- Shuts the top and both sides of an electrical connector box on a robot's base. Datum: waist axis; x outward through the box, z up from the base's foot.
- The box below has end wall and floor of its own, and a back wall that meets the rim with its outer face at x = 146. Its side walls stand at y = ±97.8, from z = 183 to a rim at z = 277.3, and reach out to x = 270.
- A foam strip on the rim seals when squeezed to 2.7 mm.
- Each side wall has M4 threads at x = 165 and 245, z = 205.
- The robot's turret, radius 140, turns beside the box up to z = 284. Parts of the arm swing over it at z = 284.6.
- Mains voltage inside: the hood must be earthed. Spatter and dust outside.
- 300 a year.

Foam on the rim puts the inner roof at 277.3 + 2.7 = 280 mm. With 2 mm sheet the top is at 282, which leaves 2.6 mm under the swinging arm. That is tight, so the roof is plain, with no fold or screw on it.

One strip of DC01 bent twice makes roof and sides. It is 200 mm wide outside, so each side clears the box wall by 0.2 mm, and the sides reach down to the box's floor at z = 183. Steel carries the earth through the side screws, whose toothed washers cut through the paint.

The roof's inner edge is cut to a radius of 143.5 mm about the waist axis and follows the turret with a gap of 3.5. Four 4.5 mm holes, two in each side, meet the threads. Everything is cut flat by laser before bending.

The model, in CadQuery:

```python
"""Box hood."""

import cadquery as cq

BOX_W, BOX_BACK, BOX_END, BOX_LOW, BOX_TOP, BOX_T = 200, 104, 270, 183, 282, 2  # parts of the arm swing over its top
FLARE_R = 140
CLEAR = {4: 4.5}

HOOD_BACK = BOX_BACK + 6
HOOD_SPOTS = [(165, 205), (245, 205)]


def block(width, top, radius):
    """A block along the hood's length, with its two upper edges rounded."""
    return (
        cq.Workplane("XY", origin=(HOOD_BACK, 0, BOX_LOW))
        .box(BOX_END - HOOD_BACK, width, top - BOX_LOW, centered=(False, True, False))
        .edges("|X and >Z")
        .fillet(radius)
    )


# Bent sheet; the inside radius is one thickness
hood = block(BOX_W, BOX_TOP, 2 * BOX_T).cut(block(BOX_W - 2 * BOX_T, BOX_TOP - BOX_T, BOX_T))

# follows the turret's flare
flare = cq.Workplane("XY").workplane(offset=BOX_TOP - 3).circle(FLARE_R + 3.5).extrude(4)
hood = hood.cut(flare)

# Clearance holes through both sides
holes = cq.Workplane("XZ").pushPoints(HOOD_SPOTS).circle(CLEAR[4] / 2).extrude(BOX_W, both=True)
hood = hood.cut(holes)

result = hood
```
